- Removable upper skin of a robotic mower, pulled off by hand for cleaning; 40,000 a year, outdoors.
- Datum: ground under the drive axle; x left, y tailward, z up, mm.
- Lies on the body's deck (z 173 + 0.04y), within y −159 to 295 and x ±161. Slots 12.6 × 3.7 through level 3.8 mm pads at (±40,−136), top z 166.8, and (±108,165), top z 178.8.
- Wheels beneath reach z 204 at x 137 to 166; the body floats 3 mm.
- Carries the hatch surround on a floor at z 191: 2.9 screws from below at (0,−111), (±66,−20), (±67,145), (±60,219).
- Keypad and knob stand up through it, 92 wide, y −87 to 148. The stop button's legs pass down behind y 243; its spring sits at (0,230), round a 6.4 mm guide that passes through the floor to a 9 mm washer below.
- Loose hinge pins must not creep outward: 4 mm, ending x ±58.6 at y 160, z 193.5; 3 mm, ending x ±56.4 at y 197, z 196.
- A 10 × 3 magnet is held at (0,209,164).

This is a large, visible, weathered skin, so it is moulded in ASA, 2.7 mm thick.

The wheels stand higher than the deck. The cover rises into a hump over each one, up to z 221, which leaves at least 10 mm above the wheel. Between the humps it falls in a shallow dome to the edge.

Four moulded hooks snap through the deck's slots. Their barbs are only 0.7 mm deep, with a sloped upper face, so that a firm pull releases them without a tool. The face falls 1.1 mm over 0.8 mm, 54° from level. A fall of only 0.45 mm, 29° from level, would hold fast once friction passed 0.56, and ASA on ASA can reach 0.6 or more; the steeper face would lock only at about 1.4. At a friction of 0.6 each hook lets go at about 50 N.

The middle is a flat floor with a 116 mm wide opening for keypad and knob, and a notch at the rear for the stop button's legs. The floor that remains carries the button's spring.

Small upright keepers stand just outside the four hinge pins. Once the surround is screwed down, the pins are trapped and need no clips of their own. A hollow post reaches down from the floor to hold the magnet at its height.

The part in build123d (millimetres):

```python
"""Top cover."""

import math
from functools import cache
from build123d import *

HATCH_PIVOT = (160, 193.5)
STOP_PIVOT = (197, 196)
COVER_WALL = 2.7
STATIONS = 48
COVER_EDGE = ((0, -159), (62, -153), (98, -141), (129, -123), (148, -99), (157, -62), (161, 0), (156, 90), (143, 168), (125, 212), (104, 244), (78, 271), (45, 289), (0, 295))
SURROUND_FOOT = ((0, -122), (27, -118), (60, -94), (76, -45), (78, 20), (78, 90), (76, 160), (72, 200), (60, 233), (30, 251), (0, 255))
SHELF_Z = 173
SHELF_RISE = 0.04
COVER_Z, COVER_RISE, COVER_LIP = 178.3, 0.042, 4.6
ARCH_TOP, ARCH_R, ARCH_FALL, ARCH_BLEND, ARCH_SPREAD = 221, 120, 0.17, 17, (0.3, 1.5)
FOOT_HEIGHT = ((-124, 195), (-106, 198), (-85, 201), (-50, 205), (0, 207.5), (60, 208.5), (130, 207), (215, 201.5), (256, 198))
TRAY_Z, TRAY_OPENING = 191, (116, -101, 192)    # the floor under the surround: width, front and rear of its opening
STOP_NOTCH = ((47.8, 243), (45, 302))
CLIPS = ((40, -136, 180), (-40, -136, 180), (108, 165, -90), (-108, 165, 90))    # x, y, the way the barb faces
CLIP_WIDE, CLIP_BARB, CLIP_RAMP, CLIP_PAD = 12, 0.7, 1.1, 3.8
STOP_SPRING_Y = 230
MAGNET_POST_D, BODY_MAGNET = 13.6, (209, 164)   # y, z of the magnet by which tail lift and collisions are felt
SURROUND_SCREWS = ((0, -111), (66, -20), (-66, -20), (67, 145), (-67, 145), (60, 219), (-60, 219))
SMALL = (2.9, 2.3, 3.3, 6.4)
HATCH_PIN = (4, 20, 38.4)
STOP_PIN = (3, 8, 48.2)
PIN_PLAY = 0.2
DRAFT = 1
MAGNET = (10, 3)
CUT = Mode.SUBTRACT


def tan(degrees):
    return math.tan(math.radians(degrees))


def table_at(rows, s):
    """The values of a table at s, on a smooth curve that never overshoots its rows."""
    s = min(max(s, rows[0][0]), rows[-1][0])
    k = max(i for i in range(len(rows) - 1) if rows[i][0] <= s)
    h = rows[k + 1][0] - rows[k][0]
    t, values = (s - rows[k][0]) / h, []
    for c in range(1, len(rows[0])):
        p, q, r = ((rows[i + 1][c] - rows[i][c]) / (rows[i + 1][0] - rows[i][0]) for i in (max(k - 1, 0), k, min(k + 1, len(rows) - 2)))
        m, n = (2 * u * q / (u + q) if u * q > 0 else 0 for u in (p, r))
        values.append((1 + 2 * t) * (1 - t) ** 2 * rows[k][c] + t * (1 - t) ** 2 * h * m + t * t * (3 - 2 * t) * rows[k + 1][c] + t * t * (t - 1) * h * n)
    return values if len(values) > 1 else values[0]


@cache
def half_curve(outline):
    return Edge.make_spline([Vector(*p) for p in outline], tangents=[Vector(1, 0), Vector(-1, 0)], scale=False)


@cache
def station(outline, t):
    return half_curve(outline).position_at(t), half_curve(outline).tangent_at(t)


def spot(outline, t, out=0.0, z=0.0):
    """The point at the fraction t of a half outline, moved outward; z is a height or a function of x and y."""
    p, way = station(outline, t)
    x, y = p.X + out * way.Y, p.Y - out * way.X
    return Vector(x, y, z(x, y) if callable(z) else z)


def ring(point, count=STATIONS):
    """A closed, symmetric curve through point(t), nose to tail and back."""
    left = [point(k / count) for k in range(count + 1)]
    right = [Vector(-p.X, p.Y, p.Z) for p in left[::-1]]
    return Wire([Edge.make_spline(h, [Vector(h[1].X - h[0].X, 0), Vector(h[-1].X - h[-2].X, 0)], parameters=list(range(count + 1)), scale=False) for h in (left, right)])


def level(outline, out, z, count=STATIONS):
    return ring(lambda t: spot(outline, t, out, z), count)


def skin(*bands, closed=False):
    """A solid lofted through rings. Each band runs on from the last ring of the one before, with a crease between them."""
    faces, last = [], []
    for band in bands:
        rings = last + (band if isinstance(band, list) else [band])
        if len(rings) > 1:
            faces += Shell.make_loft(rings, ruled=len(rings) == 2).faces()
        last = rings[-1:]
    faces += Shell.make_loft([last[0], bands[0]], ruled=True).faces() if closed else [Face(bands[0]), Face(last[0])]
    return Solid(Shell(faces))


def mirrored(half):
    return [*half, *((-a, b) for a, b in half[::-1] if a)]


def profile(points, radius=0.0, grow=0.0, plane=Plane.XY):
    """A polygon whose corners are rounded; grow moves its sides outward."""
    p = [Vector(*q) for q in points]
    turn = math.copysign(1, sum(a.cross(b).Z for a, b in zip(p, p[1:] + p[:1])))
    corners = []
    for a, b, c in zip(p[-1:] + p[:-1], p, p[1:] + p[:1]):
        u, v = (b - a).normalized(), (c - b).normalized()
        bend, b = math.atan2(u.cross(v).Z, u.dot(v)), b + (u + v).cross(Vector(0, 0, turn)) * (grow / (1 + u.dot(v)))
        r = min(radius, 0.45 * min((p[len(corners)] - a).length, (c - p[len(corners)]).length) / max(math.tan(abs(bend) / 2), 1e-6)) + grow * math.copysign(1, bend * turn)
        reach = r * math.tan(abs(bend) / 2)
        corners.append((b - u * reach, u, b + v * reach) if radius and reach > 0.05 else (b, None, b))
    edges = []
    for (start, way, end), (following, _, _) in zip(corners, corners[1:] + corners[:1]):
        edges += [Edge.make_tangent_arc(start, way, end)] * bool(way) if way else []
        edges.append(Edge.make_line(end, following))
    return Face(Wire(edges)).moved(plane.location)


def across(points, radius=0.0, grow=0.0, x=(-220, 220)):
    """A side outline (y, z) drawn across the mower."""
    return Solid.extrude(profile(points, radius, grow, Plane.YZ.offset(x[0])), (x[1] - x[0], 0, 0))


def lengthwise(points, y0, y1, radius=0.0, grow=0.0):
    """An end outline (x, z) drawn along the mower."""
    return Solid.extrude(profile(points, radius, grow, Plane.XZ.offset(-y0)), (0, y1 - y0, 0))


def upright(points, z0, z1, radius=0.0, grow=0.0, draft=0.0):
    """A plan outline drawn from z0 to z1, narrowing by its draft."""
    ends = [profile(points, radius, grow - shrink, Plane.XY.offset(z)) for z, shrink in ((z0, 0), (z1, abs(z1 - z0) * tan(draft)))]
    return Solid.make_loft([f.outer_wire() for f in ends], True) if draft else Solid.extrude(ends[0], (0, 0, z1 - z0))


def oblong(x0, x1, y0, y1):
    return (x0, y0), (x1, y0), (x1, y1), (x0, y1)


def peg(at, d, long, way=(0, 0, 1), draft=0.0):
    """A round boss or hole that is d across at its start and narrows by its draft."""
    plane = Plane(at, z_dir=Vector(way) * math.copysign(1, long))
    return Solid.make_cone(d / 2, d / 2 - abs(long) * tan(draft), abs(long), plane) if draft else Solid.make_cylinder(d / 2, abs(long), plane)


def both(shape):
    return [shape, shape.mirror(Plane.YZ)]


def hit(solid, start, way):
    """Where a line first meets a solid, and the normal there."""
    return min(solid.find_intersection_points(Axis(start, way)), key=lambda found: (found[0] - Vector(start)).length)


def shelf_z(x, y):
    return SHELF_Z + SHELF_RISE * y


def foot_z(x, y):
    return table_at(FOOT_HEIGHT, y)


def cover_top(t, r):
    """The cover's face, from the surround (r = 0) to its edge (r = 1): a dome blended into a hump over each wheel."""
    a, b = spot(SURROUND_FOOT, t, 0.6, foot_z), spot(COVER_EDGE, t, -2, lambda x, y: COVER_Z + COVER_RISE * y)
    p = a + (b - a) * r
    z = a.Z + (b.Z - a.Z) * (0.55 * r + 0.45 * r * r)
    inboard = max(COVER_EDGE)[0] - 2 - p.X
    radius = ARCH_R + ARCH_SPREAD[p.Y > 0] * max(inboard - 5, 0)
    y = min(abs(p.Y), 0.75 * radius)
    over = ARCH_TOP - ARCH_FALL * inboard - radius + math.sqrt(radius ** 2 - y * y) - 1.13 * (abs(p.Y) - y) - z
    fade = min(r / 0.4, 1)
    return Vector(p.X, p.Y, z + (max(over, 0) + max(ARCH_BLEND - abs(over), 0) ** 2 / (4 * ARCH_BLEND)) * fade * (2 - fade))


def cover_point(t, r, deep=0.0, out=None):
    """A point at a depth under the cover's face; out places it by the cover's edge."""
    p = cover_top(t, r)
    along = cover_top(min(t + 0.01, 1), r) - cover_top(max(t - 0.01, 0), r)
    normal = along.cross(cover_top(t, min(r + 0.05, 1)) - cover_top(t, max(r - 0.05, 0))).normalized()
    z = p.Z - deep / abs(normal.Z)
    return Vector(p.X, p.Y, z) if out is None else spot(COVER_EDGE, t, out, z)


def cover_bands(inset=0.0):
    """The cover's outside, from the tray's floor to the foot of its lip."""
    steps = 5
    return [level(SURROUND_FOOT, inset, TRAY_Z - inset), ring(lambda t: cover_point(t, inset / 60, inset)), [ring(lambda t: cover_point(t, k / steps, inset)) for k in range(1, steps + 1)],
            [ring(lambda t: cover_point(t, 1, 0.5 + inset, -0.9 - inset)), ring(lambda t: cover_point(t, 1, 1.5 + inset, -0.15 - inset))], ring(lambda t: cover_point(t, 1, COVER_LIP, -inset))]


def clip_place(x, y, turn):
    """A clip's frame: on its pad in the inner deck, the barb toward +Y."""
    return Location((x, y, round(shelf_z(x, y) - 0.8, 1)), (0, 0, turn))


steps = 5
underside = [ring(lambda t: cover_point(t, 1, COVER_LIP, -2.4)), ring(lambda t: cover_point(t, 0.985, COVER_WALL)),
             [ring(lambda t: cover_point(t, 0.06 + 0.925 * k / steps, COVER_WALL)) for k in range(steps - 1, -1, -1)], level(SURROUND_FOOT, COVER_WALL, TRAY_Z - COVER_WALL)]
with BuildPart() as cover:
    add(skin(*cover_bands(), *underside))
    wide, front, rear = TRAY_OPENING
    add([upright(mirrored(((24, front), (wide / 2, front + 40), (wide / 2, rear))), 180, 195), upright(mirrored(STOP_NOTCH), 170, 210)], mode=CUT)
    # Clips that snap through the body's inner deck; the slope of the barb's upper face sets the pull that frees them
    for x, y, turn in CLIPS:
        place = clip_place(x, y, turn)
        high = hit(cover.part, (x, y, 150), (0, 0, 1))[0].Z - place.position.Z
        catch = -CLIP_PAD - 0.1
        leg = ((-1.9, catch - 5), (-0.9, catch - 5), (CLIP_BARB + 0.1, catch - 1.2), (CLIP_BARB + 0.1, catch - CLIP_RAMP), (0, catch), (0, 0), (1, 0), (1.2, high + 0.6), (-2.3, high + 2.2))
        add((across(leg, x=(-9, 9)) & lengthwise(mirrored(((CLIP_WIDE / 2 - 0.1, catch - 6), (CLIP_WIDE / 2 + 0.3, high + 4))), -9, 9)).moved(place))
    add([*(peg((x, y, TRAY_Z - 5), SMALL[2], 6) for x, y in SURROUND_SCREWS), peg((0, STOP_SPRING_Y, TRAY_Z - 5), SMALL[3] + 1.3, 6)], mode=CUT)
    # A keeper outside each pivot pin, and the post that holds a magnet over the main board's body sensor
    for (y, z), (d, long, floor) in ((HATCH_PIVOT, HATCH_PIN), (STOP_PIVOT, STOP_PIN)):
        x, top = floor + long + 2 * PIN_PLAY, z + d / 2 + 1
        add(both(lengthwise(((x - 0.05, TRAY_Z - 1), (x + 2.2, TRAY_Z - 1), (x + 2.1, top), (x + 1, top), (x + 0.03, top - 1)), y - 5, y + 5) & upright(oblong(50, 70, y - 4, y + 4), TRAY_Z - 1, top, draft=DRAFT)))
    y, z = BODY_MAGNET
    add(peg((0, y, z), MAGNET_POST_D, TRAY_Z - 1 - z, draft=-0.6))
    add([peg((0, y, z), MAGNET[0] + 0.2, MAGNET[1]), peg((0, y, z), MAGNET[0] - 1, TRAY_Z - COVER_WALL - z, draft=0.6)], mode=CUT)

result = cover.part
```
